A raised housing on the nose of a mine-clearing vehicle carries the driving camera and looks straight at the flail. Design its sloping roof.

- Datum: on the front face of the housing's back plate, 4 mm below its top edge, on the centre plane. From there the roof falls forward at 20° and meets the nose cover 871 mm away.
- Two side plates, 8 mm thick, carry its long edges. The middles of their top edges lie 266 mm from the centre plane at the back and 197 mm at the front.
- A camera stand 240 mm wide is welded on near the back. Camera and stand together press with up to 600 N in shocks.
- The camera's cable, with its plug fitted, comes up 88 mm down the slope.
- Stones and mine fragments strike it from the front.
- One per vehicle, 40 a year.

Fragments decide the material: 450 HB wear plate, 8 mm, like the sides it is welded to. Keeping the piece flat avoids bending hard plate at all, so it is only laser-cut, then welded with preheat and painted.

The outline is a trapezium 871 mm long, 540 mm wide at the back and 400 mm at the front. Its edges end about level with the outer faces of the side plates, so no lip stands out to catch branches.

An 80 mm hole, 88 mm from the back edge, lets the cable through with its plug on. The camera stand covers it against rain.

Taken as a strip 240 mm wide across 530 mm, the plate sees about 47 MPa beside the cable hole from the camera's shocks. Armour, not strength, sets the thickness.

CAD program (build123d, mm):

```python
"""Ridge top, drawn flat: the origin is the datum, x runs down the slope, and the underside is z = 0."""

from math import dist, radians, sin, tan
from build123d import *

def on_line(a, b, x):
    return x, a[1] + (b[1] - a[1]) * (x - a[0]) / (b[0] - a[0])


ARMOUR = 8
RIM_Z = 1243
KINK_X = 290
NOSE_X = 1155
NOSE_DROP = 11
NOSE = (NOSE_X, RIM_Z - (NOSE_X - KINK_X) * tan(radians(NOSE_DROP)))
DECK_Z = 1322
NOSE_TOP = (KINK_X, DECK_Z), (NOSE_X, NOSE[1] + DECK_Z - RIM_Z)
RIDGE_REAR = (302, 1460)
RIDGE_Y = (270, 200)
RIDGE_TIP = on_line(*NOSE_TOP, 1120)


def flat(corners):
    """The face inside an outline, its corners rounded as they say."""
    spots = [Vector(c[0], c[1]) for c in corners]
    edges, ends = [], []
    for k, corner in enumerate(corners):
        here, r = spots[k], corner[2] if len(corner) > 2 else 0
        back, on = ((spots[(k + i) % len(spots)] - here).normalized() for i in (-1, 1))
        half = radians(back.get_angle(on)) / 2
        ends.append((here + back * (r / tan(half)), here + on * (r / tan(half))))
        if r:
            crown = here + (back + on).normalized() * (r / sin(half) - r)
            edges.append(Edge.make_three_point_arc(ends[k][0], crown, ends[k][1]))
    edges += [Edge.make_line(a[1], b[0]) for a, b in zip(ends, ends[1:] + ends[:1]) if (a[1] - b[0]).length > 1e-6]
    face = Face(Wire.combine(edges, 1e-5)[0])
    return face if face.normal_at().Z > 0 else -face


class Outline(BaseSketchObject):
    def __init__(self, corners, mode=Mode.ADD):
        super().__init__(flat(corners), mode=mode)


def holes(centres, d):
    """Round holes in the sketch at hand."""
    with Locations(*centres):
        Circle(d / 2, mode=Mode.SUBTRACT)


def plan(z):
    return Plane.XY.offset(z)


def cut_plate(plane, corners, t, *drilled):
    """A flat plate about its middle plane, with holes given as (centres, diameter)."""
    with BuildPart() as part:
        with BuildSketch(plane):
            Outline(corners)
            for centres, d in drilled:
                holes(centres, d)
        extrude(amount=t / 2, both=True)
    return part.part


length, (rear, tip) = dist(RIDGE_REAR, RIDGE_TIP), RIDGE_Y

result = cut_plate(plan(ARMOUR / 2), [(0, -rear), (length, -tip), (length, tip), (0, rear)], ARMOUR, ([(88, 0)], 80))
```
